In the pulley block of a balancing hoist, a 4 mm wire rope turns half round this wheel and leaves it in two upright falls, 70 mm between centres, each pulling 0.7 kN. It runs on two sealed ball bearings, 12 × 28 × 8 mm, on a fixed 12 mm axle; bosses on the housing, 18.2 mm apart, stop the inner rings. The housing is 20 mm wide inside, and its pads above and below the wheel are 81 mm apart. It turns at up to about 75 rpm and the rope sometimes goes slack. The yearly need is 40.

The falls' spacing fixes the rope's centre at 70 mm diameter. The groove follows the rope: 2.2 mm radius at its root, flanks open at 45°, 6 mm deep, which makes the rim 78 mm. Only 1.5 mm then remains to the housing's pads, less than the rope's thickness, so a slack rope can't climb out.

I turn it from C45 bar, because a 4 mm steel rope under load would wear a groove into aluminium. Both bearing seats are 8 mm deep, either side of a 2 mm rib that the outer rings rest on. The outer rings turn with the wheel, so they are pressed in: 27.99 mm seats for 28 mm rings. With the rib, the wheel comes to 18 mm wide and leaves 0.1 mm of float to each boss. It is tumbled and blackened; a thick coat would spoil groove and seats.

The part in FreeCAD (millimetres):

```python
"""Sheave."""

import math
import FreeCAD as App
import Part
from FreeCAD import Vector

LEAD = 0.5  # lead-in chamfer
JOURNAL = 0.01  # a bearing's turning ring on or in its seat, k5 or N6
B6001 = (12, 17.1, 28, 8)
ROPE_D = 4
FALL_X = 35
SHEAVE_D = 78
SHEAVE_W = 18
SHEAVE_GROOVE = 4.4
SHEAVE_FLARE = 45

r, w, seat_r, rib, groove = SHEAVE_D / 2, SHEAVE_W / 2, (B6001[2] - JOURNAL) / 2, SHEAVE_W / 2 - B6001[3], SHEAVE_GROOVE / 2
root, flank = FALL_X - ROPE_D / 2, math.radians(SHEAVE_FLARE / 2)
apex = root + groove - groove / math.sin(flank)
half = [(seat_r - 2, rib), (seat_r, rib), (seat_r, w - LEAD), (seat_r + LEAD, w), (r - 1, w), (r, w - 1), (r, (r - apex) * math.tan(flank))]
# the flanks run tangent into the round bottom of the groove
half.append((root + groove - groove * math.sin(flank), groove * math.cos(flank)))

upper = [Vector(x, 0, z) for x, z in half]
lower = [Vector(x, 0, -z) for x, z in half[::-1]]
bottom = Part.Arc(upper[-1], Vector(root, 0, 0), lower[0]).toShape()
section = Part.Wire(Part.makePolygon(upper).Edges + [bottom] + Part.makePolygon(lower + [upper[0]]).Edges)
sheave = Part.Face(section).revolve(Vector(0, 0, 0), Vector(0, 0, 1), 360)

result = sheave
Part.show(result)
```
